The first gear of a battery-driven floor robot sits directly on the motor's shaft.

- Shaft: 2 mm, 9 mm long, with its end knurled to 2.15 mm. Distances below are from the motor's front face, along the shaft.
- The motor's bearing boss, 6.1 mm across, reaches to 1.6 mm. The housing's floor is at 6 mm, and the shaft passes through a 3 mm hole in it.
- Mating gear: 54 teeth of module 0.5, 20° pressure angle, profile shift -0.3, in PA6. Its axis is 16.5 mm away, and its teeth lie from 2.2 to 4.7 mm.
- Reduction wanted: 4.5 to 1.
- Motor: 9,500 rpm under load, 0.7 mN·m in steady use and 2.6 stalled.
- It runs in silicone grease, indoors, and has to be quiet and cheap at 200,000 a year.

A ratio of 4.5 against 54 teeth means 12 teeth. At 20° a gear with fewer than 17 is undercut, and 12 teeth need a profile shift of (17 - 12) / 17 = 0.29. I use 0.3, which also matches the mating gear's -0.3 and keeps the standard 16.5 mm between the axes.

Stalled, the tooth force is 2.6 / 3 = 0.9 N, so plastic is ample. Acetal runs well against PA6 and is quieter than brass.

The pinion is 3.4 mm wide. It starts at 2.2 mm, level with the mating teeth, and runs 0.9 mm past them, which lengthens the grip on the shaft. The bore is 1.95 mm, a press on the knurl, and 1.5 mm of material remains under the teeth.

It is injection moulded with all its teeth in one half of the mould. The gate lands on the end toward the motor, where 0.6 mm to the boss leaves room for its vestige.

CAD program (CadQuery, mm):

```python
"""Motor pinion. z = 0 is its end away from the motor, 5.6 mm from the motor's front face; +z points to the motor."""

import math
import cadquery as cq

PRESS_BORE = 1.95
FINE = 0.5
SHIFT = 0.3
PRESSURE_ANGLE = 20
Z_PINION = 12
MOTOR_PINION_W = 3.4
LEAD = 0.3


def polar(distance, angle):
    return distance * math.cos(math.radians(angle)), distance * math.sin(math.radians(angle))


def gear_outline(module, teeth, shift=0):
    """Involute teeth, thinned by a tenth of the module for backlash; one tooth points along x."""
    pressure = math.radians(PRESSURE_ANGLE)
    pitch = module * teeth / 2
    base = pitch * math.cos(pressure)
    root = pitch - module * (1.25 - shift)
    tip = pitch + module * (1 + shift - (0.15 if shift > 0 else 0))

    def involute(a):
        return math.tan(a) - a

    half = module * (math.pi / 2 + 2 * shift * math.tan(pressure) - 0.1) / (2 * pitch) + involute(pressure)

    def flank(r, side, middle):
        return polar(r, middle + side * math.degrees(half - involute(math.acos(min(base / r, 1)))))

    middle_r = (base + tip) / 2
    outline = cq.Workplane("XY").moveTo(*flank(base, -1, 0))
    for k in range(teeth):
        a, b = 360 * k / teeth, 360 * (k + 1) / teeth
        outline = (
            outline
            .threePointArc(flank(middle_r, -1, a), flank(tip, -1, a))
            .lineTo(*flank(tip, 1, a))
            .threePointArc(flank(middle_r, 1, a), flank(base, 1, a))
            .lineTo(*flank(root, 1, a))
            .lineTo(*flank(root, -1, b))
            .lineTo(*flank(base, -1, b))
        )
    return outline.close()


pinion = gear_outline(FINE, Z_PINION, SHIFT).extrude(MOTOR_PINION_W)

# Press bore, with a lead-in on the motor side
result = (
    pinion
    .faces(">Z")
    .workplane(origin=(0, 0, MOTOR_PINION_W))
    .cskHole(PRESS_BORE, PRESS_BORE + 2 * LEAD, 90)
)
```
